Eleven lanes of thin cable climb the inside of a robot's mast and must be held apart and kept from slipping or rattling. Each holder sits on the flat top of a steel cross tube, 20 mm deep and 70 mm long between two uprights, and the cables rise in the free space behind that tube, which is 70 mm deep. In order across the mast, from right to left, the places are for 3.4 (spare), 3, 4, 3, 4, 4, 4, 4, 4, 3 and 3.4 mm; the last takes two separate cores of 1.6 mm side by side. The cables arrive with plugs already on, and a technician must be able to add one later without tools. The yearly need is 300.

Plugs rule out closed holes, so the holder is a comb: each cable is pressed in sideways. Rubber grips without a clamp and doesn't rattle, and EPDM ages well. A 3 mm sheet can be cut by laser with no tool to pay for.

Each lane ends in a round hole 0.4 smaller than its cable. A hole of the cable's own size wouldn't squeeze it, and the cable could slip lengthwise. The slot that leads to the hole is 1 mm narrower than the cable, so the cable snaps in and stays. The last lane has sizes of its own, since each of its two cores is only 1.6 thick and would slide out through a 2.4 slot. Its slot is 1 wide, and the cores are pressed in one after the other. Side by side they are 3.2 across and would lie loose in a 3.4 hole, so theirs is 2.8. Lanes stand 6 apart, which leaves at least 2.4 of rubber between the 3.6 holes of two 4 mm cables. Eleven lanes then fit a width of 68, with 1 to spare at each upright.

The comb is 36 deep. Its front half is glued on the cross tube, and the rest reaches back over the free space with the slots open to the rear. The spare lane takes a later cable without a new part.

The part in CadQuery (millimetres):

```python
"""Cable comb. x points to the robot's front and y to its left; the cross tube lies at x = 55 to 75, with its top at z = 0."""

import cadquery as cq

LEADS = {"spare": 3.4, "right tray sensor": 3, "stop button": 4, "keypad": 3, "eyes": 4, "release button": 4, "sonar": 4, "charger": 4, "key switch": 4,
         "left tray sensor": 3, "ears": 3.4}
COMB, COMB_X, LANE_X, LANE_PITCH = (36, 68, 3), 54, 42, 6
SQUEEZE = 0.4  # how much smaller a hole is than its cable
EARS_LANE = (2.8, 1)  # hole and slot for two cores of 1.6
LANES = {name: (k - (len(LEADS) - 1) / 2) * LANE_PITCH for k, name in enumerate(LEADS)}


comb = (
    cq.Workplane("XY")
    .center(COMB_X, 0)
    .rect(*COMB[:2])
    .extrude(COMB[2])
    .edges("|Z")
    .fillet(2)
)
for name, d in LEADS.items():
    hole, slot = EARS_LANE if name == "ears" else (d - SQUEEZE, d - 1)
    lane = cq.Workplane("XY", origin=(LANE_X, LANES[name], 0))
    comb = comb.cut(lane.circle(hole / 2).extrude(COMB[2]))
    comb = comb.cut(lane.center(-COMB[0] / 2, 0).rect(COMB[0], slot).extrude(COMB[2]))

result = comb
```
